A wall-mounted braking resistor, 2,000 a year, needs a rear frame that carries its 4.4 kg, shields the wall from windings near 500 °C and stands a 100 N cable tug at its foot. From the wall, centreline and unit's lower end, in mm: M6 wall bolts at x ±85, heights 133.5 and 518.5; M5 cover screws from both sides, 17 out, heights 104, 326 and 548; a cover 143.4 wide inside, its top's underside at 569.2 and its bottom at 82, over the front of the terminal box. Two shelves and a terminal box (102 wide, 81 high) bear on it 26 out, with 4 mm rivets at x ±17, heights 128 and 524, and at x ±41, heights 36 and 70; the box also brings an M4 earth screw at x −4, height 18, and 6.3 mm nut bodies behind it at x 17 and −20, heights 47 and 57.

The wall bolts lie outside the cover and the parts mount 26 mm out, which suggests a hat section: flanges on the wall, risers for the cover screws, and a closed web as heat shield with 25 mm of air behind it. It is 0.8 mm galvanised steel, turret punched and folded, so no large press tool is needed.

The hat is 142.2 mm wide, which leaves 0.6 mm a side for the heads of M5 rivet nuts inside the cover. The wall holes are 10 × 7 mm slots, to forgive the drilling of the wall.

The web's top turns back 12 mm, 0.4 mm under the cover's top, so hot air cannot easily reach the wall. A 98 mm tongue carries the terminal box. Alone it would bend under the tug, so its end turns back as an 80 mm wide heel that bears on the wall. The heel stops only a push toward the wall: a tug away from it lifts the box's front against the cover's bottom, 1 mm above, which holds it. So no cable may be pulled while the cover is off. Holes of 7 mm clear the nut bodies.

The model, in FreeCAD:

```python
"""Back plate. A hat section: its closed web and the air behind it shield the wall from the elements.
The origin lies on the wall and the centreline, 326 above the unit's lower end; y points into the wall."""

import math
import FreeCAD as App
import Part
from FreeCAD import Vector

HEIGHT = 570
WIDTH = 190
T, BEND_R = 0.8, 1  # sheet and inside radius
CASE_W, CASE_H, SIDE_H = 145, 488, 480
CASE_Z = HEIGHT - CASE_H / 2
FLAP_W = 132
SCREW_PITCH = 222
SCREW_Y = -17
INSIDE_W = CASE_W - 2 * T
CLEAR = {3: 3.4, 4: 4.5, 5: 5.5}  # clearance holes, ISO 273
RIVET_HOLE = 4.1
RIVET_NUT = {4: dict(hole=6, head=6.9, rim=0.5, length=10.5, thread=4.5, neck=4.7),
             5: dict(hole=7, head=7.9, rim=0.6, length=12.5, thread=5.5, neck=5.6),
             6: dict(hole=9, head=9.9, rim=0.6, length=14.5, thread=6.5, neck=7.2)}
HAT_W, HAT_D = INSIDE_W - 2 * RIVET_NUT[5]["rim"], 26  # raised middle
CLIP = 5  # clipped corners
SLOT_L, SLOT_W, SLOT_PITCH_X, SLOT_PITCH_Z = 10, 7, 170, 385  # for M6 wall bolts
TONGUE_W, TONGUE_Z = 98, 10  # carries the terminal box
HEEL_W, HEEL_Z = 80, 6  # the tongue's end turns back and bears on the wall
BAFFLE_D, BAFFLE_GAP = 12, 0.4  # the web's top turns back under the cover's top and keeps hot air off the wall
BAFFLE_Z = CASE_H / 2 - T - BAFFLE_GAP
BOX_GAP = 1
BOX_H = HEIGHT - CASE_H - BOX_GAP
BOX_RIVETS = [(s * 41, z) for s in (-1, 1) for z in (36, 70)]
EARTH = (-4, 18)
BLOCK_Z = 52
BLOCK_SCREW_PITCH = 10
POWER = dict(x=17, size=(36, 30, 39), pitch=21, floor=14, window=19, bar=(8, 23, 12), bore=5.5, bore_z=4,
             mouth=6.8, screw=4, length=12, span=10.5, wire=1.8)  # for 1.5 to 10 mm2
SIGNAL = dict(x=-20, size=(28, 24, 24), pitch=17, floor=7, window=14, bar=(6, 18, 8), bore=3.8, bore_z=3,
              mouth=4.6, screw=3, length=8, span=8, wire=1)  # for 0.75 to 2.5 mm2
CLINCH = dict(hole=4.2, shank=0.9, body=6.3, high=1.5, clear=7)  # M3 nuts in the box's back
FOOT_RIVETS = [(s * 17, 14) for s in (-1, 1)]  # x, height over the shelf
SHELF = 212  # from the case's middle to each bracket
SIDES = (-1, 1)
BLOCK_SCREWS = [(b["x"], BLOCK_Z + s * BLOCK_SCREW_PITCH / 2) for b in (POWER, SIGNAL) for s in SIDES]
WEB_RIVETS = BOX_RIVETS + [(x, CASE_Z + s * (SHELF - z)) for s in SIDES for x, z in FOOT_RIVETS]


def rounded(corners, radii):
    """Edges of an open line with rounded square corners."""
    edges, start = [], corners[0]
    for before, corner, after, r in zip(corners, corners[1:], corners[2:], radii):
        a = (before - corner).normalize() * r
        b = (after - corner).normalize() * r
        middle = corner + (a + b) * (1 - math.sqrt(0.5))
        edges.append(Part.LineSegment(start, corner + a).toShape())
        edges.append(Part.Arc(corner + a, middle, corner + b).toShape())
        start = corner + b
    edges.append(Part.LineSegment(start, corners[-1]).toShape())
    return edges


def folded(corners, radii, normal, t=T):
    """Section of a bent sheet: one face runs through the corners, and the metal lies to its left."""
    steps = [(b - a).normalize() for a, b in zip(corners, corners[1:])]
    left = [normal.cross(step) * t for step in steps]
    back = [corners[0] + left[0]]
    back += [p + a + b for p, a, b in zip(corners[1:-1], left, left[1:])]
    back.append(corners[-1] + left[-1])
    back_radii = [r - t if normal.dot(a.cross(b)) > 0 else r + t
                  for r, a, b in zip(radii, steps, steps[1:])]
    edges = rounded(corners, radii)
    edges.append(Part.LineSegment(corners[-1], back[-1]).toShape())
    edges += rounded(back[::-1], back_radii[::-1])
    edges.append(Part.LineSegment(back[0], corners[0]).toShape())
    return Part.Face(Part.Wire(edges))


def slot(x, z):
    """Wall bolt slot through the flange."""
    a, r = (SLOT_L - SLOT_W) / 2, SLOT_W / 2
    edges = [Part.LineSegment(Vector(x - a, 0, z - r), Vector(x + a, 0, z - r)),
             Part.Arc(Vector(x + a, 0, z - r), Vector(x + a + r, 0, z), Vector(x + a, 0, z + r)),
             Part.LineSegment(Vector(x + a, 0, z + r), Vector(x - a, 0, z + r)),
             Part.Arc(Vector(x - a, 0, z + r), Vector(x - a - r, 0, z), Vector(x - a, 0, z - r))]
    return Part.Face(Part.Wire([e.toShape() for e in edges])).extrude(Vector(0, -T, 0))


w, hat, outer = WIDTH / 2, HAT_W / 2, BEND_R + T
X, Y, Z = Vector(1, 0, 0), Vector(0, 1, 0), Vector(0, 0, 1)

section = [(-w, -T), (-hat, -T), (-hat, -HAT_D), (hat, -HAT_D), (hat, -T), (w, -T)]
plate = folded([Vector(x, y, -SIDE_H / 2) for x, y in section],
               (BEND_R, outer, outer, BEND_R), Z).extrude(Z * SIDE_H)
tips = [e for e in plate.Edges if abs(e.CenterOfMass.x) > w - 0.01 and e.Length < 2 * T]
plate = plate.makeChamfer(CLIP, tips)

tongue = Part.makeBox(TONGUE_W, T, BOX_H, Vector(-TONGUE_W / 2, -HAT_D, TONGUE_Z - CASE_Z))
heel = folded([Vector(-HEEL_W / 2, y, z - CASE_Z)
               for y, z in ((-HAT_D, TONGUE_Z), (-HAT_D, HEEL_Z), (0, HEEL_Z))],
              [outer], X).extrude(X * HEEL_W)
baffle = folded([Vector(-FLAP_W / 2, y, z)
                 for y, z in ((BAFFLE_D - HAT_D, BAFFLE_Z), (-HAT_D, BAFFLE_Z), (-HAT_D, SIDE_H / 2))],
                [outer], X).extrude(X * FLAP_W)
plate = plate.multiFuse([tongue, heel, baffle]).removeSplitter()

holes = [slot(i * SLOT_PITCH_X / 2, k * SLOT_PITCH_Z / 2) for i in SIDES for k in SIDES]
for k in (-1, 0, 1):
    holes.append(Part.makeCylinder(RIVET_NUT[5]["hole"] / 2, HAT_W, Vector(-hat, SCREW_Y, k * SCREW_PITCH), X))
for places, d in (BLOCK_SCREWS, CLINCH["clear"]), (WEB_RIVETS, RIVET_HOLE), ([EARTH], CLEAR[4]):
    for x, z in places:
        holes.append(Part.makeCylinder(d / 2, T, Vector(x, -HAT_D, z - CASE_Z), Y))

result = plate.cut(holes).removeSplitter()
Part.show(result)
```
